The rotor cage of a facade robot has a front and a rear bow of 3 mm square stainless wire. Round their large corners no rib joins the two, and a slack rope could slip in. This part closes that gap.

- The bows lie parallel, 136.4 mm apart between their axes, and have the same outline.
- The part crosses both at right angles, on their outer sides.
- Three stand in each corner, at 25, 55 and 85° round a bend of 115 mm radius.
- It must not leave long ends that catch a rope or a sleeve.
- It carries only the push of a rope. Rain and cleaning water.
- 480 a year.

The gap is straight and the load is small, so a plain piece of wire is enough. I take 2.5 mm round 304: it welds to the stainless bows and needs no coating. Round wire on the flat side of a square bow touches along a short line, which gathers the welding current at the crossing.

The length is 142 mm. Over the outer faces of the bows it is 139.4, so about 1.3 mm stands out at each end. That is enough to keep the weld off the wire's end and too little to hook a rope. The ends are tumbled to take off the burr before welding.

With no bend, hole or handed end, one length fits all twelve places, and the welder cannot put it in the wrong way round.

The part in build123d (millimetres):

```python
"""Cage tie."""

from build123d import *

SHEET = 3.04
RAIL_D = 647
TUBE = 25
POST_D = 495
POST_FRONT = POST_D + TUBE / 2
WIRE = 2.5
BOW_WIRE = 3
CROSSING = (WIRE + BOW_WIRE) / 2  # between the axes of wires that are welded across each other
RIB_FRONT, RIB_REAR = RAIL_D - SHEET - WIRE / 2, POST_FRONT + SHEET + WIRE / 2
TIE_L = round(RIB_FRONT - RIB_REAR + 4 * CROSSING)

with BuildPart() as tie:
    Cylinder(WIRE / 2, TIE_L)

result = tie.part
```
